- One cheek of the pair that anchors a hydraulic levelling ram under a harvester's frame; two rams, so 1,200 cheeks a year.
- Datum: the pin's centre, with x to the rear and z up.
- The ram's eye is 31.5 thick and sits between the cheeks with 0.5 of play in all. The pin is 25 in diameter and grips 62 over both cheeks.
- Above and behind lies a frame member of box section, 100 wide and 60 high. Its lower front corner is at x 45, z 55, measured to the flats, and is rounded at 16.
- A horizontal gusset, 20 thick and centred on the pin's height, starts at x 105 and leads to the main rail.
- The ram pulls forward with up to 65 kN, shared by the two cheeks.
- Mud and spray.

A flat plate does this job, so it is laser cut from S355 and the pin hole is drilled to 25. With 32 between the cheeks and 62 over them, each is 15 thick.

The outline hooks round the frame member's lower front corner. It runs 45 up the front face and 60 along the underside, which gives two weld lines. The member's rounded corner takes 16 off each, so they are 29 and 44 long, and the corner between them stays open. The rear edge stands at x 105 against the gusset, so the pull goes into the main rail in line with the pin.

Each cheek takes 32.5 kN. That is 87 MPa of bearing pressure in the hole. There is 23.5 of metal ahead of the hole, and its two shear planes carry 46 MPa. The nose is rounded at 30, concentric enough with the pin to leave no thin spot.

CAD program (FreeCAD, mm):

```python
"""Ram lug."""

import math

import FreeCAD as App
import Part
from FreeCAD import Vector

X = Vector(1, 0, 0)


def side(y):
    """Sketch plane seen from the left: its x and y are the machine's x and z, and it grows toward -y."""
    return App.Placement(Vector(0, y, 0), App.Rotation(X, 90))


DECK = 610  # top of the cross members
CRANK_T = 15
CRANK_PIVOTS = [(40, 335), (1110, 335)]
CRANK_HORN = (-40, 160)
RAM_Z = CRANK_PIVOTS[0][1] + CRANK_HORN[1]
RAM_PIN = 25


def outline(points):
    """A flat face through (x, y) corners; a third number rounds that corner."""
    corners = [Vector(p[0], p[1], 0) for p in points]
    starts, ends, arcs = [], [], []
    for i, p in enumerate(points):
        corner = corners[i]
        start = end = corner
        arc = None
        if len(p) > 2 and p[2]:
            radius = p[2]
            back = (corners[i - 1] - corner).normalize()
            ahead = (corners[(i + 1) % len(corners)] - corner).normalize()
            half = back.getAngle(ahead) / 2
            start = corner + back * (radius / math.tan(half))
            end = corner + ahead * (radius / math.tan(half))
            middle = corner + (back + ahead).normalize() * (radius / math.sin(half) - radius)
            arc = Part.Arc(start, middle, end).toShape()
        starts.append(start)
        ends.append(end)
        arcs.append(arc)

    edges = []
    for i, arc in enumerate(arcs):
        edges.append(Part.LineSegment(ends[i - 1], starts[i]).toShape())
        if arc:
            edges.append(arc)
    return Part.Face(Part.Wire(edges))


def plate(plane, points, thickness):
    """Extrudes an outline from a sketch plane."""
    return outline(points).extrude(Vector(0, 0, thickness)).transformed(plane.toMatrix())


def bores(plane, centres, d, depth):
    """Round holes from a sketch plane, as deep to either side."""
    return [Part.makeCylinder(d / 2, 2 * depth, Vector(x, y, -depth)).transformed(plane.toMatrix()) for x, y in centres]


def make_ram_lug():
    piece = plate(side(0), [(-36, 36, 30), (-36, -36, 30), (105, -36), (105, DECK - 60 - RAM_Z), (45, DECK - 60 - RAM_Z), (45, 100), (20, 100)], CRANK_T)
    return piece.cut(bores(side(0), [(0, 0)], RAM_PIN, 30))


result = make_ram_lug()
Part.show(result)
```
